Between the two halves of each brush on a pool robot there's a middle bearing, and that's this part. Two per robot, so 40,000 a year.

Datum: brush axis, x toward the hull, y up. The halves' end discs are 62 across and face each other 11 mm apart. Each has a bore that runs 14.5 mm deep and narrows from 12.4 to 12.1 mm. The hull's belly is flat at y = -27 from x = 56, with bosses for 2.9 mm screws from below at x = 58 and 72. Above the belly the hull's wall comes no nearer than x = 48 at the front brush; at the rear it comes no nearer than x = 50 up to the height of the axis, and from there curves over the brush, 50 mm from the axis. A web of the hull, 2 mm thick, hangs above the gap with its edge at y = 37, at least from x = 0 at the front brush and from 19 at the rear, to 33. The floor is at y = -44.

The brush turns at up to 165 rpm, wet. The hard case is on land: the robot is set on the pool's edge, which pushes up with 120 N right below the axis.

The 120 N decides the shape. If only the foot carried it, 56 mm of lever on a section of 14 x 4.8 mm would give 125 MPa, and ASA breaks at less than half of that. So the body has a shoulder at y = 37, from x = 4 to 32, that bears under the hull's web. In front the push then goes almost straight up; at the rear, where the web starts 19 mm off, the screws hold the foot with 120 x 19 / 46 = 50 N.

Below the axis the body is round, with a radius of 33 mm. It stands 2 mm outside the end discs, so the pool's edge meets the support first.

The body is 10 mm thick in an 11 mm gap. Coring from both sides leaves a 2.6 mm web inside a 2.4 mm rim. Hollow pins, 11.8 mm at their tips, run in the discs with 0.3 mm of play, enough to pass fine grit. It is injection moulded, parted in the middle plane, with a slide for the screw holes.

CAD program (build123d, mm):

```python
"""Brush support. Carries both brush halves in the middle. Its z is their axis, its x points to the tub, under which its foot is screwed; its shoulder bears on the web above."""

import math
from build123d import *

DRAFT = 0.6
SMALL_CLEAR = 3.2
REAR_R = 41
SLEEVE_R = 30.5
BRUSH_IN = 8
SPIGOT = 12
SUPPORT_T, PIN_D, SUPPORT_REACH, SUPPORT_SCREWS, FOOT_T, FOOT_W = 10, 12, 49, (58, 72), 4.8, 14
WEB_Z, SHOULDER = 78, (4, 32)  # each support's shoulder bears under a web of the chassis
BELLY_Z = 14


def tan(degrees):
    return math.tan(math.radians(degrees))


def post(x, y, root, tip, d, draft=DRAFT):
    """A drafted round boss or core along z, d across at its tip."""
    h = abs(tip - root)
    return Solid.make_cone(d / 2 + h * tan(draft), d / 2, h, Plane((x, y, root), z_dir=(0, 0, tip - root)))


def rib(a, b, root, tip, t, draft=DRAFT):
    """A drafted rib along z between two points of the plan, t thick at its root."""
    way = Vector(b[0] - a[0], b[1] - a[1], 0)
    plane = Plane(((a[0] + b[0]) / 2, (a[1] + b[1]) / 2, root), x_dir=way, z_dir=(0, 0, tip - root))
    return Solid.extrude_taper(Face.make_rect(way.length, t, plane), Vector(0, 0, tip - root), draft)


belly, half, top = BELLY_Z - REAR_R, SUPPORT_T / 2, WEB_Z - REAR_R
with BuildSketch() as outline:
    Circle(SLEEVE_R + 2.5)
    Polygon((0, belly - FOOT_T), (SUPPORT_REACH - 2, belly - FOOT_T), (SUPPORT_REACH - 2, belly + 6), (SHOULDER[1], top), (SHOULDER[0], top), (-12, 28), align=None)
with BuildPart() as support:
    for way in (1, -1):
        extrude(outline.face(), amount=half * way, taper=1)
        extrude(Pos(0, 0, way * half) * offset(outline.face(), -2.4, mode=Mode.PRIVATE), amount=way * (1.3 - half), taper=1, mode=Mode.SUBTRACT)
        add([post(0, 0, 0, way * (half + 0.2), PIN_D + 3), post(0, 0, 0, way * (BRUSH_IN + SPIGOT - 1), PIN_D - 0.2)])
        add(rib((SUPPORT_REACH - 5, belly - FOOT_T / 2), (SUPPORT_SCREWS[1] + 6, belly - FOOT_T / 2), 0, way * FOOT_W / 2, FOOT_T, 1))
    add([post(0, 0, way * (BRUSH_IN + SPIGOT), way * 1.3, PIN_D - 4.6) for way in (1, -1)], mode=Mode.SUBTRACT)
    add([Solid.make_cylinder(SMALL_CLEAR / 2, FOOT_T + 1, Plane((d, belly, 0), z_dir=(0, -1, 0))) for d in SUPPORT_SCREWS], mode=Mode.SUBTRACT)

result = support.part
```
